A robot's cable bundle, 12.5 mm thick, runs down through the hollow input shaft of its base reducer. The shaft spins at up to 4,000 rpm and the bundle hardly turns, so something has to keep them apart.

Datum: the reducer's upper back face, on the axis.

- Shaft: bore 21 mm; shaft and pulley end 81.5 mm below the datum.
- The back face turns slowly with the arm and has two M3 threads on a 36 mm circle.
- The bundle twists and rubs lightly as the arm turns ±170°.
- The bore is open to the reducer's surroundings; no load but the cables' own.
- Needed: 300 a year.

The shaft's bore passes at 4,000 rpm × π × 21 mm, or 4.4 m/s, and would soon cut through a cable jacket. The guard is a thin tube with a flange, turned from acetal: slippery against the cables, insulating, and cheap to machine at this number without a mould.

Its outside is 20 mm, which leaves 0.5 mm to the shaft all round. With a 1.25 mm wall the bore is 17.5 mm, so the 12.5 mm bundle has 2.5 mm on each side and can twist freely.

The tube reaches 84.5 mm down, 3 mm past the pulley, so the bundle does not touch a spinning edge where it leaves. At the top a flange, 44 mm across and 3 mm thick, lies on the reducer's back and takes the two M3 screws. The mouth there is chamfered by 1 mm where the cables bend over it. The bore's lower edge has a 0.5 mm chamfer, because the twisting bundle can rub there too and a sharp corner would wear the cable jackets. Beside the 0.3 mm chamfer outside, 0.45 mm of the wall's end stays flat.

CAD program (CadQuery, mm):

```python
"""J1 cable tube."""

import cadquery as cq

HAT_RING = 14
HAT_NOSE = 14
HAT_PILOT = 4
HAT_COVER = 3
HAT_BORE = 21
PULLEY_BELT = 9
PULLEY_FLANGE = 4
PULLEY_HUB = 7
COLLAR = 25  # from a hollow reducer's pilot to its pulley
TUBE_FLANGE = 3
TUBE_WALL = 1.25
TUBE_PCD = 36
TUBE_OVER = 3
CLEAR = 3.4

SHOULDER = -(HAT_NOSE + HAT_PILOT + COLLAR)
pulley_length = PULLEY_HUB + PULLEY_FLANGE + PULLEY_BELT + 1.5

# Keeps the harness off the fast hollow shaft; z = 0 lies on the reducer's back
r = HAT_BORE / 2 - 0.5
end = SHOULDER - pulley_length - TUBE_OVER - HAT_RING - HAT_COVER

tube = cq.Workplane("XY").workplane(offset=end).circle(r).extrude(-end)

result = (
    cq.Workplane("XY")
    .circle(TUBE_PCD / 2 + 4)
    .extrude(TUBE_FLANGE)
    .union(tube)
    .faces(">Z")
    .workplane()
    .hole(2 * (r - TUBE_WALL))
    .faces("<Z")
    .edges(cq.selectors.RadiusNthSelector(0))
    .chamfer(0.5)
    .faces("<Z")
    .edges(cq.selectors.RadiusNthSelector(-1))
    .chamfer(0.3)
    .faces(">Z")
    .edges(cq.selectors.RadiusNthSelector(0))
    .chamfer(1)
    .faces(">Z")
    .workplane()
    .pushPoints([(0, TUBE_PCD / 2), (0, -TUBE_PCD / 2)])
    .hole(CLEAR)
)
```
